Four of these hang a drone's battery platform below its hub.

- Distance between the hub's underside and the platform's top face: 72 mm.
- Both are 1.5 mm sheets with 2.7 mm holes for M2.5 x 6 button screws.
- The four together carry 15 N steadily, 44 N down in a landing and 20 N sideways when the drone lands drifting.
- The platform should not swing noticeably.
- A 65 mm wide pack stands between them, 45 mm from the centre line to each post's axis.
- Outdoor use; must come off with a hex key.
- 1,200 a year.

Sideways load decides this part. Each post takes 5 N over 72 mm. Treated as a cantilever, a 5 mm acetal post would bend about 7 mm and an aluminium one 0.3 mm. So it is 6061, turned from bar and anodised against wet grass.

At the tapped end, where a 2.5 mm hole is missing from the 5 mm section, 360 N mm / 11.5 mm³ gives 31 MPa, which is low for this alloy. Each end has an M2.5 thread 5.5 mm deep; the screw enters 4.5 mm after passing the sheet. The rims are chamfered 0.3 mm so that no burr lifts the post off its seat. Both ends are the same, so it can't be fitted upside down.

The part in OpenSCAD (millimetres):

```openscad
// Tray post.

$fn = 96;

EDGE_BREAK = 0.3;
TAP_DRILL = [[2, 1.6], [2.5, 2.05], [3, 2.5]];
DRILL_POINT = 118;
SCREW = 2.5;
TAP_DEPTH = 5.5;
DRILL_DEPTH = 7;
TRAY_POST_D = 5;
TRAY_POST_L = 72;
eps = 0.01;

// A blind tapped hole with its countersink and drill point, down from z = 0.
module tapped_hole(size, tap_depth = TAP_DEPTH, drill_depth = DRILL_DEPTH) {
    major = size / 2;
    core = lookup(size, TAP_DRILL) / 2;
    point = core / tan(DRILL_POINT / 2);
    rotate_extrude()
        polygon([
            [0, eps],
            [0, -drill_depth - point],
            [core, -drill_depth],
            [core, -tap_depth],
            [major, -tap_depth],
            [major, -EDGE_BREAK / 2],
            [major + EDGE_BREAK / 2, 0],
            [major + EDGE_BREAK / 2, eps]
        ]);
}

// A cylinder standing on z = 0 with both rims chamfered.
module column(diameter, length, edge = EDGE_BREAK) {
    r = diameter / 2;
    rotate_extrude()
        polygon([
            [0, 0],
            [r - edge, 0],
            [r, edge],
            [r, length - edge],
            [r - edge, length],
            [0, length]
        ]);
}

difference() {
    column(TRAY_POST_D, TRAY_POST_L);
    translate([0, 0, TRAY_POST_L]) tapped_hole(SCREW);
    rotate([180, 0, 0]) tapped_hole(SCREW);
}
```
